Two wire bows on a toaster are swung up by one sliding pin, and this piece turns the pin's straight travel into the swing of a bow. It is fixed to the end of the bow's 3 mm pivot wire. The 3 mm pin moves along a straight line that passes 8 mm from the wire's axis, from 4 mm to 30 mm past the nearest point. The other bow's 3 mm wire lies 16 mm away, beyond the pin's line, and its own crank turns in a plane 1.3 mm further out. A hard push on the lever gives up to 125 N·mm at the start of the swing; rolls give 40 N·mm at the end. It works in warm kitchen air, and 400,000 a year are needed, two per toaster.

The pin's distance from the wire changes from √(8² + 4²) = 8.9 mm to √(8² + 30²) = 31.0 mm, so the crank needs a slot. It runs 0.4 mm past both positions, so the crank does not end the travel. At 3.25 mm wide it lets the pin slide.

The blank is 1 mm stainless steel 304, which welds to a stainless wire and leaves 0.3 mm to the neighbouring crank. It is cut flat in a compound die and tumbled, so that the slot's edges don't scrape the pin.

A width of 6.6 mm leaves about 1.7 mm beside the slot and clears the other wire by over 2 mm in the folded position. At the 3.06 mm wire hole, 125 N·mm on 6.5 mm³ gives 19 MPa.

CAD program (CadQuery, mm):

```python
"""Rack crank."""

from math import hypot
import cadquery as cq

BOW_D = 3
BOW_Y = 8
BOW_Z = 176
RACK_STROKE = 26
PIN_Z = 146
CRANK_W = 6.6
CRANK_T = 1

near, far = hypot(BOW_Y, BOW_Z - PIN_Z - RACK_STROKE), hypot(BOW_Y, BOW_Z - PIN_Z)

result = (
    cq.Workplane("XY")
    .moveTo(far / 2 + 0.3, 0)
    .slot2D(far + 0.6 + CRANK_W, CRANK_W)
    .moveTo((near + far) / 2, 0)
    .slot2D(far - near + 0.8 + 3.25, 3.25)
    .moveTo(0, 0)
    .circle(BOW_D / 2 + 0.03)
    .extrude(CRANK_T)
)
```
